Background: one pole of a knife switch turns on this fixed conductor, which also passes 1000 A to two blades sliding on its faces. The datum is the pivot axis, 50 mm above the strip that carries the part.

- Strip 8 mm thick, mortise 40.2 x 8.1 mm; keyway below, 50 mm long, 8.2 mm wide and 3 mm deep.
- Pivot: plain 6 mm bolt shank. Blades reach 22.5 mm above and below it and sit 8 mm apart.
- Between the blades moves a 3 mm steel heel. Shut, it reaches to 22.4 mm from the axis on the contact side, 20 to 25 mm below the pivot.
- Open at 70°, the heel lands on the edge facing the contact, 27 mm from the axis, from 15 mm above the pivot upward, with 1,000 N.
- At most 3.5 A/mm².
- 9,000 are needed a year.

The heel's landing puts one edge 27 mm from the axis, and a symmetrical plate is then 54 mm wide. I crop it from hard 8 mm copper bar and tin it. The top is 72.5 mm above the strip, level with the blades. That gives the heel about 7.5 x 3 = 22 mm² of edge, loaded to 45 MPa.

When shut, the same heel would run into the edge lower down. A notch 6 mm deep, from 10 to 26 mm below the pivot, makes room, with 1.4 mm left in front of the heel and 1 mm below it. The section there is still 48 x 8 mm, or 2.6 A/mm².

The pivot hole is drilled and reamed to 6.2 mm. A 40 mm tenon goes through the strip into the keyway and is staked at both corners before soldering.

CAD program (build123d, mm):

```python
"""Hinge post, drawn as staked in its strip. z = 0 is the top of the strip; the pivot axis runs along y at z = 50, and the contact lies toward -x."""

from build123d import *

SIDES = (-1, 1)
BAR_T = 8
POST_W = 54
HINGE_POST_H = 72.5
TENON_W, KEY_H, STAKE_W, STAKE_OUT = 40, 2.4, 4, 2  # a post's tenon runs through its strip and is staked at both corners
TENON_L = BAR_T + KEY_H
RELIEF_DEPTH, RELIEF_YS = 6, (-26, -19.5, -10)  # room in the hinge post for the arm's heel, from the pivot
PIVOT_H, PIVOT_HOLE = 50, 6.2
ON_FLOOR = (Align.CENTER, Align.CENTER, Align.MIN)
HANGING = (Align.CENTER, Align.CENTER, Align.MAX)


def rounded(corners):
    """A face from corners (x, y, radius)."""
    with BuildSketch(mode=Mode.PRIVATE) as outline:
        with BuildLine():
            Polyline([c[:2] for c in corners], close=True)
        make_face()
        for x, y, radius in corners:
            if radius:
                fillet(outline.vertices().sort_by_distance((x, y, 0))[0], radius)
    face = outline.face()
    return face if face.normal_at().Z > 0 else -face


def post(height, staked):
    with BuildPart(mode=Mode.PRIVATE) as plate:
        Box(POST_W, BAR_T, height, align=ON_FLOOR)
        Box(TENON_W, BAR_T, TENON_L, align=HANGING)
        if staked:
            with Locations([(s * (TENON_W - STAKE_W + STAKE_OUT) / 2, 0, -BAR_T) for s in SIDES]):
                Box(STAKE_W + STAKE_OUT, BAR_T, KEY_H, align=HANGING, mode=Mode.SUBTRACT)
                Box(STAKE_W + STAKE_OUT, BAR_T, KEY_H * STAKE_W / (STAKE_W + STAKE_OUT), align=HANGING)
    return plate.part


def relief_corners():
    """The notch in the hinge post's edge, as (x, z, radius)."""
    edge, (low, middle, high) = -POST_W / 2, (PIVOT_H + y for y in RELIEF_YS)
    return [(edge - BAR_T, low, 0), (edge + RELIEF_DEPTH, low, 3), (edge + RELIEF_DEPTH, middle, 3), (edge, high, 0), (edge - BAR_T, high, 0)]


staked = True

plate, relief = post(HINGE_POST_H, staked), rounded(relief_corners())
with BuildPart() as hinge:
    add(plate)
    with BuildSketch(Plane.XZ):
        add(relief)
    extrude(amount=BAR_T / 2, both=True, mode=Mode.SUBTRACT)
    with Locations(Plane.XZ.shift_origin((0, 0, PIVOT_H))):
        Hole(PIVOT_HOLE / 2)

result = hinge.part
```
